An idler shaft with two belt pulleys hangs below a robot arm's deck. Your part holds its bearings and sets belt tension.

Datum is the shaft's axis and the deck's top. The deck has a Ø36 window and M4 threads at 10 mm fore and aft by 25 mm to each side. The bearings are two 6000 (10 × 26 × 8) with 24 mm spacers between them, the lower one's underside 8.25 mm below the deck. A 34 mm square plate with M3 screws on 24 × 24 clamps them from above, and needs them 0.25 mm proud. A pulley turns 12 mm below the deck; its Ø14.5 hub comes up to the bearing.

At peak one belt pulls 323 N forward, 35 mm below the deck, the other 118 N backward, 17 mm below. Allow 2 mm of adjustment each way along the arm. A post stands 22.7 mm ahead of the axis. 300 a year.

The belts hang well below the bearings, so the spread between them matters. With 32 mm between centres the lower one carries 323 × 62.75 / 32 less 118 × 44.75 / 32, about 470 N before pretension.

Both bearings sit in one straight Ø26 bore, 39.75 mm deep, cut from above in a single set-up, which keeps them in line. The bore ends on a shoulder with a Ø22 hole for the pulley's hub. The 40 mm stack stands 0.25 mm proud for the clamp plate.

A Ø31 boss takes the lower bearing down through the deck. It ends 10.5 mm below, 1.5 mm above the pulley, and has 2.5 mm to each side in the window, enough for the 2 mm of travel. Above, a 34 mm square tower rises 31.5 mm and matches the plate.

The flange is 36 × 62 × 7.5 mm, with four slots along the arm for tensioning. I mill it from a 6061 block, bearing seat first.

The part in build123d (millimetres):

```python
"""Idler housing."""

import math
from build123d import *

LEAD_IN = 0.5
PITCH = {3: 0.5, 4: 0.7, 5: 0.8, 6: 1, 8: 1.25, 10: 1.5, 12: 1.5}   # M12 is the fine thread
TAP_DRILL = {3: 2.5, 4: 3.3, 5: 4.2, 6: 5, 8: 6.8, 10: 8.5, 12: 10.5}
THREAD_DEPTH = {3: 8, 4: 9, 5: 12, 8: 15, 10: 23}   # of blind holes, unless one is named
CLEAR = {3: 3.4, 4: 4.5, 5: 5.5, 6: 6.6, 8: 9, 10: 11}
POINT = math.tan(math.radians(20)) / 2
CUT = Mode.SUBTRACT
CENTRE = [(0, 0)]


def grid(xs, ys):
    return [(x, y) for x in xs for y in ys]


def corners(half_x, half_y, x=0, y=0):
    return grid((x - half_x, x + half_x), (y - half_y, y + half_y))


SLOT_TRAVEL = 4
PROUD = 0.25                                                 # the bearing stack stands out of its seat, so that the plate clamps it
SEAT_D, STACK, SEAT_SHOULDER_D = 26, 16, 22                  # two 6000 bearings
IDLER_SPACER = 24
IDLER_STACK = STACK + IDLER_SPACER
RETAINER_HOLES = 12
RETAINER_EDGE = 5
HOUSING_FLANGE, HOUSING_BOSS_D, HOUSING_BOSS_H, HOUSING_SLOTS = (36, 62, 7.5), 31, 10.5, (10, 25)
TOWER_HALF, TOWER_H = RETAINER_HOLES + RETAINER_EDGE, HOUSING_FLANGE[2] + IDLER_SPACER


def turned(profile, at=CENTRE, mode=Mode.ADD):
    """Revolves an outline of (diameter, z) about z, at each place."""
    outline = Face(Wire.make_polygon([(d / 2, 0, z) for d, z in profile]))
    with Locations(*at):
        add(Solid.revolve(outline, 360, Axis.Z), mode=mode)


def disc(d, z0, z1, at=CENTRE, mode=Mode.ADD):
    turned([(0, z0), (d, z0), (d, z1), (0, z1)], at, mode)


def hole(d, z0, z1, at=CENTRE):
    disc(d, z0, z1, at, CUT)


def seat(d, mouth, floor, at=CENTRE):
    """A bore with a lead-in chamfer at its mouth."""
    way = math.copysign(1, floor - mouth)
    turned([(0, mouth), (d + 2 * LEAD_IN, mouth), (d, mouth + way * LEAD_IN), (d, floor), (0, floor)], at, CUT)


def blind(d, drill, runout, mouth, depth, at):
    way, end = math.copysign(1, depth), mouth + depth
    turned([(0, mouth), (d, mouth), (d, end), (drill, end), (drill, end + way * runout), (0, end + way * (runout + POINT * drill))], at, CUT)


def tapped(m, mouth, depth, at):
    """A blind thread, drilled two pitches deeper; the sign of depth is its way along z."""
    blind(m, TAP_DRILL[m], 2 * PITCH[m], mouth, depth, at)


def block(x0, x1, y0, y1, z0, z1, r=0, mode=Mode.ADD, draft=0, plane=Plane.XY):
    """A rectangle, with corner radius r, drawn at z0 and extruded to z1; draft narrows it on the way."""
    with BuildSketch(plane.offset(z0)) as sketch:
        with Locations(((x0 + x1) / 2, (y0 + y1) / 2)):
            RectangleRounded(x1 - x0, y1 - y0, r) if r else Rectangle(x1 - x0, y1 - y0)
    extrude(sketch.sketch, amount=z1 - z0, taper=draft, mode=mode)


def slots(width, travel, z0, z1, at):
    with BuildSketch(Plane.XY.offset(z0)) as sketch:
        with Locations(*at):
            SlotCenterToCenter(travel, width)
    extrude(sketch.sketch, amount=z1 - z0, mode=CUT)


length, width, t = HOUSING_FLANGE
with BuildPart() as part:
    block(-length / 2, length / 2, -width / 2, width / 2, 0, t, 4)
    block(-TOWER_HALF, TOWER_HALF, -TOWER_HALF, TOWER_HALF, t, TOWER_H, RETAINER_EDGE)
    disc(HOUSING_BOSS_D, -HOUSING_BOSS_H, 0)
    seat(SEAT_D, TOWER_H, TOWER_H + PROUD - IDLER_STACK)
    hole(SEAT_SHOULDER_D, -HOUSING_BOSS_H, TOWER_H)
    tapped(3, TOWER_H, -THREAD_DEPTH[3], corners(RETAINER_HOLES, RETAINER_HOLES))
    slots(CLEAR[4], SLOT_TRAVEL, 0, t, corners(*HOUSING_SLOTS))

result = part.part
```
